- Holds a 3.5 inch disk under a PC's roof and slides out to the right with it.
- From the middle of the case front's lower edge (mm): x right, y back, z up.
- Two rails: webs at y 65.6 and 285.9, each with an air window at x -67 to 47, z 305.6 to 319.6, lips' upper faces z 295.7, upper strips' undersides z 327.6. M3 screws come from above at x -72 and 9, y 75.5 and 276. Left wall x -84.8. The roof's right edge hangs down to z 327.2, and a nut under it, at y 81.8 to 88.2, to z 325.7.
- Disk 101.6x146x26.1 (25.1 high in front of y 92), centre x -22, y 161, on four grommets, 3 high, for 7.5 holes: x -69.6 and 25.6, y 148.3 and 192.7. Its underside needs air.
- A ribbon plug, 56 wide, comes up at x -6, y 240. Power leads need tying.
- A card hold-down bar is screwed on at x 60, y 228, z 304.5 (M3). Cards of 0.75 kg at 5 g: at most 37 N outward.
- Disk: 0.56 x 9.81 x 6 = 33 N.
- 200 yearly.

A shallow tray with a leg at each end hangs the disk from the roof. It is laser cut and folded from 1.21 mm DX51D, whose zinc is finish enough inside the case, so it needs no paint.

- **Floor at z 296.5:** 0.8 mm above the rails' lips. Unscrewed, the carrier sinks on to them, and its feet pass the roof's edge with 0.4 mm to spare.
- **Feet:** 15 mm long, turned inward, with clinch nuts for the four screws, which draw them up against the rails. On the way out the front ones pass 0.8 mm in front of the nut under the roof's edge, and the disk 0.7 mm below it.
- **Left side:** it ends 0.2 mm short of the bare wall. Pushed home, the carrier stops with its nuts under the screws.
- **Sides, 14 mm high:** they stiffen the floor, and the right one holds the bar's nut.
- **Air:** a 64 x 120 mm opening under the disk, and a 90 x 14 mm window in each leg.
- **Cables:** the ribbon's plug passes a 60 x 16 mm opening. The leads are tied at 4 mm holes on the carrier, so they come out with it.

The model, in FreeCAD:

```python
"""Disk carrier. Slides in over the cards on two rails, and four screws draw it up; its right side takes the hold-down bar"""

import FreeCAD as App
import Part
from FreeCAD import Vector

X, Y, Z = Vector(1, 0, 0), Vector(0, 1, 0), Vector(0, 0, 1)
WIDTH = 172
HEIGHT = 330
T, BEND_R = 1.21, 1.0  # sheet, inside radius
COAT = 0.2
RO = T + BEND_R
CORNER = RO + 0.5  # depth of a bend relief from the outer face: as the brake needs it
HALF = WIDTH / 2
LEFT = -HALF + T
ROOF = HEIGHT - T
M3_CLINCH = 4.2
CARRIER_SCREWS = [(x, y) for x in (-72, 9) for y in (75.5, 276)]
CARRIER_X, CARRIER_Y, CARRIER_Z, CARRIER_FOOT = (LEFT + COAT, 60), (66, 285.5), 296.5, 15  # the left wall stops it under its screws
CARRIER_SIDE, CARRIER_SIDE_Y, CARRIER_WINDOW = 14, (72, 250), (90, 14, 3)  # height and ends of the side flanges; the air's way through each leg
CARRIER_VENT, CARRIER_PASS, CARRIER_PASS_Y = (64, 120, 6), (60, 16, 3), 79  # from the disk's middle
DISK_AT = (-22, 161)
DISK_HOLES = [(x, y) for x in (-47.625, 47.625) for y in (31.7, -12.75)]
DAMPER_HOLE = 7.5
BAR_Y = 228
BAR_SCREW_Z = CARRIER_Z + 8  # in the disk carrier's side
TIE_HOLE = 4
TIE_INSET = 5
SIDE_TIE_Y = 165
CARRIER_TIE = (28, 270)
DISK_SOCKETS = [(16, 56), (-33, 21.4)]


def span(middle, size):
    return middle - size / 2, middle + size / 2


def block(xs, ys, zs):
    (x0, x1), (y0, y1), (z0, z1) = xs, ys, zs
    return Part.makeBox(x1 - x0, y1 - y0, z1 - z0, Vector(x0, y0, z0))


def rounded(xs, ys, zs, axis, radius):
    """Block with its four edges along axis rounded."""
    box = block(xs, ys, zs)
    edges = [e for e in box.Edges if abs(e.tangentAt(e.FirstParameter).dot(axis)) > 0.9]
    return box.makeFillet(radius, edges)


def folded(xs, ys, zs, axis, t=T, r=BEND_R):
    """Bent sheet: a closed loop around axis, with its outer faces on the given sides."""
    inside = [(low - t, high + t) if abs(along) > 0.5 else (low + t, high - t)
              for (low, high), along in zip((xs, ys, zs), (axis.x, axis.y, axis.z))]
    return rounded(xs, ys, zs, axis, r + t).cut(rounded(*inside, axis, r))


(left, right), (front, rear), top = CARRIER_X, CARRIER_Y, ROOF - T

# floor, legs and feet
carrier = folded((left + CORNER, right - CORNER), CARRIER_Y, (CARRIER_Z, top), X)
carrier = carrier.cut(block((left, right), (front + CARRIER_FOOT, rear - CARRIER_FOOT), (top - 2 * T, top + T)))

# side flanges, with the floor between them
side_top = CARRIER_Z + CARRIER_SIDE
sides = folded(CARRIER_X, CARRIER_SIDE_Y, (CARRIER_Z, CARRIER_Z + 2 * CARRIER_SIDE), Y)
sides = sides.cut(block((left - 1, right + 1), (CARRIER_SIDE_Y[0] - 1, CARRIER_SIDE_Y[1] + 1),
                        (side_top, side_top + CARRIER_SIDE + 1)))
carrier = carrier.fuse(sides).removeSplitter()

# windows in both legs
width, height, radius = CARRIER_WINDOW
cuts = [rounded(span(DISK_AT[0], width), (front - 1, rear + 1), span((CARRIER_Z + ROOF) / 2, height), Y, radius)]

# screw and tie in the right side
cuts.append(Part.makeCylinder(M3_CLINCH / 2, 2 * T, Vector(right, BAR_Y, BAR_SCREW_Z), -X))
cuts.append(Part.makeCylinder(TIE_HOLE / 2, 2 * T, Vector(right, SIDE_TIE_Y, side_top - TIE_INSET), -X))

for x, y in CARRIER_SCREWS:
    cuts.append(Part.makeCylinder(M3_CLINCH / 2, 2 * T, Vector(x, y, top), -Z))

# openings in the floor
floor = (CARRIER_Z - 1, CARRIER_Z + 2 * T)
width, height, radius = CARRIER_VENT
cuts.append(rounded(span(DISK_AT[0], width), span(DISK_AT[1], height), floor, Z, radius))  # air to the disk's board
for x, y in DISK_HOLES:
    cuts.append(Part.makeCylinder(DAMPER_HOLE / 2, 2 * T, Vector(DISK_AT[0] + x, DISK_AT[1] + y, CARRIER_Z)))
width, height, radius = CARRIER_PASS
cuts.append(rounded(span(DISK_AT[0] + DISK_SOCKETS[0][0], width), span(DISK_AT[1] + CARRIER_PASS_Y, height),
                    floor, Z, radius))  # the ribbon's plug passes
for y in span(CARRIER_TIE[1], 2 * TIE_HOLE):
    cuts.append(Part.makeCylinder(TIE_HOLE / 2, 2 * T, Vector(CARRIER_TIE[0], y, CARRIER_Z)))

for tool in cuts:
    carrier = carrier.cut(tool)

result = carrier.removeSplitter()
Part.show(result)
```
